The slewing fork of a tote-picking robot needs a cover over its motor, belts and boards.

Datum: slewing axis, at the underside of the fork's base plate; x toward the fork's open end, z up, in mm.
- Base plate: 10 thick, x -357 to 345, up to 292 to each side. Its corners are cut back: each side's edge runs through (-357, 135), (-232, 292), (251, 292), (251, 144) and (345, 140).
- Four posts end at z = 101, at x = -150 and 200, y = ±215, with M5 threads.
- Slides: run out toward +x, from x = -303, up to 104.5 from the middle. They rise through the cover.
- Top plate: travels above, its underside at z = 108, up to 165 from the middle.
- Tote: 420 wide, underside at z = 118. If it slips sideways, the cover should catch it.
- Two M12 sensors look up at (225, -185) and (-205, 148).
- Neighbours stand 425 from the axis.
- Hands and totes knock it; it carries no load.
- 200 a year; tooling money is short.

A large, shallow cover at 200 a year suits vacuum forming: one cheap tool, 3 mm ABS sheet, and a router for the openings. The process asks for draft and round edges, so every wall leans 3 degrees and the top edges are rounded. The program draws the sheet 3 mm thick throughout, but forming stretches it from about 0.39 m2 of plan over 0.73 m2 of surface. It so comes out at about 3 x 0.39 / 0.73 = 1.6 mm on average, and thinnest low in the walls. The tool shapes the inside, so the deck still meets the posts; whether the thin walls stand the knocks of hands and totes must be tried on the first covers.

The deck lies at z = 104, on the posts and 4 mm under the moving plate. A slot 216 mm wide is cut for the slides and left open toward +x, so they run out freely with at least 3.5 mm at each side.

Along both sides the sheet rises into ridges up to z = 150. They overlap a tote's lower 32 mm, and their inner faces flare out toward the open end, so a skewed tote is led in. A 45 degree root at their feet eases the sheet into the corner.

At its foot the cover is about 723 x 622 mm. Its outermost corners turn at about 404 mm, inside the 425 allowed. Four M5 screws hold it, and the two sensors sit in 12.5 mm holes in the deck.

The part in CadQuery (millimetres):

```python
"""Fork housing."""

from math import acos, hypot, radians, sqrt, tan
import cadquery as cq

CLEAR = {3: 3.4, 4: 4.5, 5: 5.5, 6: 6.6, 8: 9, 10: 11, 12: 13.5}


def outline(points, z, inset=0):
    """A counterclockwise polygon at height z, drawn in by inset; each corner (x, y, r) is rounded."""
    corners = []
    for a, b, c in zip([points[-1], *points], points, [*points[1:], points[0]]):
        a, b, c, r = cq.Vector(*a[:2]), cq.Vector(*b[:2]), cq.Vector(*c[:2]), b[2]
        u, v = (b - a).normalized(), (c - b).normalized()
        at = b + cq.Vector(-u.y - v.y, u.x + v.x) * (inset / (1 + u.dot(v)))
        r -= inset * (1 if u.cross(v).z > 0 else -1)
        back = r * tan(acos(u.dot(v)) / 2)
        corners.append((at - u * back, at + (v - u).normalized() * (hypot(r, back) - r), at + v * back))
    start, middle, end = corners[0]
    wire = cq.Workplane("XY", origin=(0, 0, z)).moveTo(start.x, start.y).threePointArc(middle, end)
    for start, middle, end in corners[1:]:
        wire = wire.lineTo(start.x, start.y).threePointArc(middle, end)
    return wire.close().val()


def loft(*sections):
    return cq.Workplane(obj=cq.Solid.makeLoft(list(sections), True))


def mirrored(half):
    """An outline that is symmetric about its first axis, from the corners of one half."""
    return [*[(x, -y, r) for x, y, r in half], *half[::-1]]


SHELL = 3
DRAFT = 3
LEAN = tan(radians(DRAFT))
HOUSING = mirrored([(-362, 137, 14), (-234, 297, 14), (256, 297, 14), (256, 149, 12), (350, 145, 12)])
RIDGE = [(-222, 268, 8), (195, 268, 40), (260, 284, 7), (260, 303, 8), (-222, 303, 8)]
HOUSING_Z, HOUSING_SLOT = (-2, 104, 150), (-314, 108)
FORK_POSTS = [(x, y) for x in (-150, 200) for y in (215, -215)]
TOTE_SENSOR = (225, -185)  # it looks up just behind a tote that is fully home, at any slewing angle
FORK_SWITCH = (-205, 148)  # it sees a steel target under an ear of the top plate while that is home


def housing_form(inset):
    low, deck, ridge = HOUSING_Z
    # a 45 degree root runs round the foot of each ridge
    root = loft(*[outline(RIDGE, deck + 4 + z, z + (deck + 4 - ridge) * LEAN + inset * sqrt(2)) for z in (-9, 1)])
    rim = [(x, y, 20) for x, y, _ in HOUSING]
    limit = loft(*[outline(rim, deck + z, z + 5.5 + inset * sqrt(2)) for z in (-6, 6)])
    ridge_form = prism_form(RIDGE, low - 15, ridge, inset)
    return (
        root.union(root.mirror("XZ"))
        .intersect(limit)
        .union(prism_form(HOUSING, low - 15, deck, inset))
        .union(ridge_form)
        .union(ridge_form.mirror("XZ"))
    )


def prism_form(corners, low, top, inset):
    form = loft(*[outline(corners, z, inset + (z - top) * LEAN) for z in (low, top - inset)])
    return form.faces(">Z").edges().fillet(5 - inset)


def housing_slot():
    x, y = HOUSING_SLOT
    return (
        cq.Workplane("XY", origin=(x, -y, HOUSING_Z[0]))
        .box(500 - x, 2 * y, HOUSING_Z[2], centered=False)
        .edges("|Z")
        .fillet(12)
    )


def holes(points, d):
    """Holes down through the deck."""
    return cq.Workplane("XY", origin=(0, 0, HOUSING_Z[1])).pushPoints(points).circle(d / 2).extrude(-SHELL)


def make_fork_housing():
    space = cq.Workplane("XY", origin=(0, 0, HOUSING_Z[0])).box(
        800, 800, HOUSING_Z[2] + 1 - HOUSING_Z[0], centered=(True, True, False)
    )
    return (
        housing_form(0)
        .cut(housing_form(SHELL))
        .intersect(space)
        .cut(housing_slot())
        .cut(holes(FORK_POSTS, CLEAR[5]))
        .cut(holes([TOTE_SENSOR, FORK_SWITCH], 12.5))
    )


result = make_fork_housing()
```
